Disinfectant tank for a spraying robot: at least 50 litres, 100 a year. x runs back from the bay's front wall, y left from the middle, z up from the floor.

- Rubber pads, 4 mm thick, lie under the tank and ahead of it.
- The floor rises at 45° from x = 434. A pump needs the space behind x = 505.
- Hull walls stand at y = ±228. Bolt ends reach in to ±213 at x = 200 and 272, up to z = 107. Plates 6 mm thick line the walls from x = 174 to 298.
- Hold-down straps cross at x = 236 and 410, with undersides at z = 307.5 and 5 mm foam.
- Openings: filler neck 140 mm at x = 124; level switch 25 mm at x = 330, y = 90; drain 16 mm at x = 60; outlet 12 mm in the rear, y = 150, z = 164.

Kerb shocks, 0 to 40 °C.

Fifty litres need nearly the whole bay, so the tank follows it: 490 mm long, 416 wide and 300 high, with a sloping back over the rising floor. That holds about 55 litres inside 4 mm walls.

HDPE resists dilute disinfectant. Rotational moulding makes the closed shape in one piece, and its simple mould suits 100 a year better than a blow mould. The edges are rounded to 24 mm, so that the powder flows into the corners. The openings are cut afterwards.

A full tank bulges. Four upright flutes in each side, 8 mm deep, stiffen the wall. The middle two stand at x = 200 and 272, where they increase the gap to the bolt ends from 5 mm to 13 mm at the upper bolts and at least 11 mm at the lower ones.

Two round bumps on each side stand out by 17 mm and end 3 mm from the hull, so the tank can't slide onto the bolts. They sit at x = 128 and 344, clear of the plates. The top, at z = 304, squeezes the straps' foam by 1.5 mm.

CAD program (CadQuery, mm):

```python
"""Tank. Here x runs forward from the bay's front wall, so the tank's places are negative, and the bay's floor is at z = 148."""

import cadquery as cq

BELLY_T = 2.5
FLOOR = 145.5
TAIL = -578
TAIL_FOOT = 288
FLOOR_TOP = FLOOR + BELLY_T
BULKHEAD_FOOT = 0
DRAIN = (-60, 0)
OUTRIGGERS = (-236, 255)
FLANGE_BOLTS = (72, 36)
TANK_PAD = (360, 30, 4)
TANK_X, TANK_TOP, TANK_HALF, TANK_WALL, TANK_R = (-494, BULKHEAD_FOOT - TANK_PAD[2]), 452, 208, 4, 24
TANK_FLOOR = FLOOR_TOP + TANK_PAD[2]
TANK_FLUTES, TANK_BUMPS = (FLANGE_BOLTS[0] / 2, 172), 108  # ahead of and behind x = -236
NECK_X = -124
NECK_HOLE = 140
OUTLET_AT, FLOAT_AT = (150, 312), (-330, 90)

OUTLET_HOLE = 12
DRAIN_HOLE = 16
FLOAT_THREAD = 24
TANK_SLOPE = TAIL + TAIL_FOOT + 12  # x + z on its sloping back


def tank_outside():
    rear, front = TANK_X
    tank = (
        cq.Workplane("XZ", origin=(0, TANK_HALF, 0))
        .polyline([(front, TANK_FLOOR), (front, TANK_TOP), (rear, TANK_TOP), (rear, TANK_SLOPE - rear), (TANK_SLOPE - TANK_FLOOR, TANK_FLOOR)])
        .close()
        .extrude(2 * TANK_HALF)
        .edges()
        .fillet(TANK_R)
    )
    flute = (
        cq.Workplane("XZ")
        .moveTo(0, -150)
        .lineTo(1, -150)
        .tangentArcPoint((60, -91), relative=False)
        .lineTo(60, 91)
        .tangentArcPoint((1, 150), relative=False)
        .lineTo(0, 150)
        .close()
        .revolve(360, (0, 0, 0), (0, 1, 0))
    )
    for k in (-1, 1):
        for x in [OUTRIGGERS[0] + way * along for along in TANK_FLUTES for way in (-1, 1)]:  # stiffening flutes; the middle pair clears the ends of the frame's bolts
            tank = tank.cut(flute.translate((x, k * (TANK_HALF + 52), 315)))
        for way in (-1, 1):  # keep it off the hull's sides
            centre = (OUTRIGGERS[0] + way * TANK_BUMPS, k * (TANK_HALF - 17), 395)
            tank = tank.union(cq.Workplane(cq.Plane(centre, (0, -k, 0), (0, 0, 1))).sphere(34))
    return tank


def tank_shell():
    return tank_outside().solids().shell(-TANK_WALL)


def make_tank():
    top = cq.Workplane("XY", origin=(0, 0, TANK_TOP))
    floor = cq.Workplane("XY", origin=(0, 0, TANK_FLOOR))
    back = cq.Workplane("YZ", origin=(TANK_X[0], 0, 0))
    return (
        tank_shell()
        .cut(top.center(NECK_X, 0).circle(NECK_HOLE / 2).extrude(-10))
        .cut(top.center(*FLOAT_AT).circle((FLOAT_THREAD + 1) / 2).extrude(-10))
        .cut(floor.center(*DRAIN).circle(DRAIN_HOLE / 2).extrude(10))
        .cut(back.center(*OUTLET_AT).circle(OUTLET_HOLE / 2).extrude(10))
    )


result = make_tank()
```
